This wheel brings one of seven glass filters into the reader's light beam, or blocks the beam for a dark reading. One goes into each of 1,500 readers a year.

Distances are from the motor's mounting face, radii from its axis. The shaft is 5 mm thick with a flat, and ends at 20 mm. The beam runs parallel to it at a radius of 25 mm. It narrows evenly from 10.5 mm wide at 6 mm to 1.3 mm at 38 mm. The filters are 10 mm across and 3 mm thick.

A home sensor has its nose at 16.5 mm, also at 25 mm radius, 45° round from the beam. It needs to see a 6 x 3 mm magnet pass 1.5 mm away.

The motor's bracket fills the space up to 8 mm, and a lens in the beam bulges to 9.5 mm. The next wall begins at 30 mm. The deck is 53 mm below the axis. Reflected light spoils readings.

Seven filters and a dark place make eight positions, 45° apart on the 25 mm radius. The dark place needs no window, so the home magnet sits there and takes up no position of its own.

The disc is 66 mm across, which leaves 3 mm of metal outside the filters, and 5 mm thick. Its face towards the motor lies at 18 mm, 1.5 mm from the sensor's nose. Filters and magnet are bonded into seats 3 mm deep in that face. There the beam is about 7 mm wide, so 8.5 mm windows pass it and still leave a ledge under each 10 mm filter.

The hub runs from 9 to 18 mm, and the bore goes on through the disc, so 11 mm of shaft is held. The hub is 16 mm square, which gives the M3 set screw's drill a flat to start on.

Milling 6061-T6 puts the seats and the reamed 5.02 mm bore in one set-up, so every filter keeps the same radius. The wheel is anodised black.

CAD program (CadQuery, mm):

```python
"""Filter wheel. z = 0 is the disc's far face, 23 mm from the motor's mounting face, and z runs towards the motor."""

from math import cos, radians, sin
import cadquery as cq

SHAFT_BORE = 5.02
MAGNET = (6, 3)
WHEEL_R, WHEEL_D, WHEEL_T, WHEEL_HUB, FILTER = 25, 66, 5, 9, (10, 3)


def ring(r, count):
    return [(r * cos(radians(45 * i)), r * sin(radians(45 * i))) for i in range(count)]


*FILTERS, BLIND = ring(WHEEL_R, 8)  # the wheel's blind place is for dark readings, and holds its magnet

top = cq.Workplane("XY", origin=(0, 0, WHEEL_T))
hub = top.rect(16, 16).extrude(WHEEL_HUB).edges("|Z").fillet(3)
set_screw = cq.Workplane("YZ", origin=(-8, 0, WHEEL_T + WHEEL_HUB / 2)).circle(3 / 2).extrude(8)

wheel = (
    cq.Workplane("XY")
    .circle(WHEEL_D / 2)
    .extrude(WHEEL_T)
    .union(hub)
    .copyWorkplane(cq.Workplane("XY", origin=(0, 0, WHEEL_T)))
    .pushPoints(FILTERS)
    .cboreHole(FILTER[0] - 1.5, FILTER[0] + 0.1, FILTER[1])
    .copyWorkplane(cq.Workplane("XY", origin=(0, 0, WHEEL_T)))
    .pushPoints([BLIND])
    .hole(MAGNET[0] + 0.1, MAGNET[1])
    .copyWorkplane(cq.Workplane("XY", origin=(0, 0, WHEEL_T + WHEEL_HUB)))
    .pushPoints([(0, 0)])
    .hole(SHAFT_BORE)
    .cut(set_screw)
)

result = wheel
```
